At a robot's wrist, the fixed air hose and signal cable must hand over to the loop that feeds the gripper. The only mounting place is a narrow upright pad, 80 mm high, with two M8 threads 46 mm apart one above the other. Seen from behind the pad, the way the robot faces, hose and cable arrive about 65 mm to the right of those threads. The loop is held by a clip with an M6 screw about 110 mm to their left, slightly above the upper one. An air fitting and a 4-pin socket, both M16 × 1.5, are needed, and users want room for one more. Allow for a 100 N tug at the clip. Dry, dusty air; 800 a year.

All the connections can lie in one plane, so a flat plate is enough: 4 mm S235, laser-cut, tumbled to take the edges off, and zinc-plated.

The outline has two limbs. A column on the right carries three equal 16.4 mm holes, 40 mm apart, which leaves room to turn a nut on each. The third is the spare and gets a blanking plug. The other limb reaches left to the loop's clip, where an 8.7 mm hole takes a pressed-in M6 nut, so the screw needs no spanner behind.

That limb is 94 mm deep. A 100 N tug about 100 mm from the pad bends it with 10 N m, or some 40 MPa, well below yield. Two 9 mm holes fit the pad's M8 screws. Rounded inner corners where the limbs meet avoid a notch.

CAD program (build123d, mm):

```python
"""Wrist plate, drawn from the front: x runs to the robot's left, y up, and z out from the pad, whose face is z = 0.

The pad's threads are at x = -105, y = 62 and 108. The column, on the robot's right, is thus at negative x.
"""

import math
from build123d import *

CLINCH = {4: (5.4, 7.9, 2), 5: (6.4, 8.7, 2), 6: (8.7, 11, 4)}  # self-clinching nuts: hole, outside, height
USER_THREAD = 16
AIR_THREAD = 16
HORN_SCREWS = [(-105, 62), (-105, 108)]
WRIST_PLATE = [(-194, -14, 6), (-146, -14, 6), (-134, 40, -6), (34, 52, 6), (34, 134, 6), (-124, 134, 6), (-136, 114, -6), (-194, 102, 6)]  # x, y, corner radius (negative in a hollow corner)
WRIST_PLATE_THICK, WRIST_AIR_AT, WRIST_USER_AT, WRIST_SPARE_AT, WRIST_CLIP_AT = 4, (-172, 4), (-172, 44), (-172, 84), (8, 118)


def belt(circles, level=0.0, inset=0.0, axis="z"):
    """The closed wire round these circles, square to the axis, drawn in by inset."""
    def point(circle, angle):
        u, v = circle[0] + (circle[2] - inset) * math.cos(angle), circle[1] + (circle[2] - inset) * math.sin(angle)
        return {"x": (level, u, v), "y": (u, level, v), "z": (u, v, level)}[axis]

    if len(circles) == 1:
        return Wire([Edge.make_three_point_arc(*(point(circles[0], 1 + math.pi * (half + k / 2)) for k in range(3))) for half in (0, 1)])
    pairs = list(zip(circles, circles[1:] + circles[:1]))
    normals = [math.atan2(b[1] - a[1], b[0] - a[0]) - math.acos((a[2] - b[2]) / math.dist(a[:2], b[:2])) for a, b in pairs]
    edges = []
    for k, (a, b) in enumerate(pairs):
        sweep_angle = (normals[k] - normals[k - 1]) % math.tau - (math.tau if a[2] < 0 else 0)
        edges.append(Edge.make_three_point_arc(point(a, normals[k - 1]), point(a, normals[k - 1] + sweep_angle / 2), point(a, normals[k])))
        edges.append(Edge.make_line(point(a, normals[k]), point(b, normals[k])))
    return Wire(edges)


WRIST_PLATE_CUTS = [[(*WRIST_AIR_AT, AIR_THREAD / 2 + 0.2)], *([(*at, USER_THREAD / 2 + 0.2)] for at in (WRIST_USER_AT, WRIST_SPARE_AT)), [(*WRIST_CLIP_AT, CLINCH[6][0] / 2)], *([(y, z, 4.5)] for y, z in HORN_SCREWS)]
outline = WRIST_PLATE
cuts = WRIST_PLATE_CUTS
thick = WRIST_PLATE_THICK

with BuildPart() as piece:
    with BuildSketch():
        add(Face(belt(outline)))
        for cut in cuts:
            add(Face(belt(cut)), mode=Mode.SUBTRACT)
    extrude(amount=thick)

result = piece.part
```
